Two of these contacts on a robot's back take current from a charging dock; that makes 400 a year.

The dock touches each with one sprung pin, 6 mm across, and passes up to 7 A at 29.4 V. The robot may arrive 12 mm to either side of centre. The two pins are 23 mm apart vertically, and the contacts must not come close to each other.

Each contact lies on a flat plastic carrier, 57 mm wide between its bevels. For each, the carrier has two 4.5 mm through holes, 15 mm either side of the contact's centre and level with its pin. Wires are connected behind the carrier, 9.5 mm from its face. People brush past this spot, and it gets wiped with disinfectant. Thousands of dockings should not wear through it.

Brass carries the current, resists wiping and can wear without losing a plating. C260 sheet, 1.5 mm thick, is laser-cut.

The strip is 50 mm long with round ends of 6 mm radius, so it keeps its full 12 mm height to 19 mm from the centre. A pin that arrives 12 mm off reaches to 15 mm. Two strips at 23 mm pitch leave 11 mm of plastic between them.

Two 4 mm holes, 30 mm apart, take pressed-in studs. These pass through the carrier, hold the strip and bring the current to the back, so no screw head stands in the pin's way. Beside a hole 8 x 1.5 = 12 mm² remain, and 7 A through that is only 0.6 A/mm².

The strip stands proud of the carrier by its thickness. It is tumbled after cutting, so that its edges don't catch clothes or the pin.

CAD program (CadQuery, mm):

```python
"""Charging strip."""

import cadquery as cq

CONTACT_L = 50
CONTACT_W = 12
CONTACT_T = 1.5
STUD_PITCH = 30  # of each charging strip


def pair(pitch, at=(0, 0)):
    return [(at[0] + i * pitch / 2, at[1]) for i in (-1, 1)]


result = (
    cq.Workplane("XY")
    .slot2D(CONTACT_L, CONTACT_W)
    .pushPoints(pair(STUD_PITCH))
    .circle(4 / 2)
    .extrude(CONTACT_T)
)
```
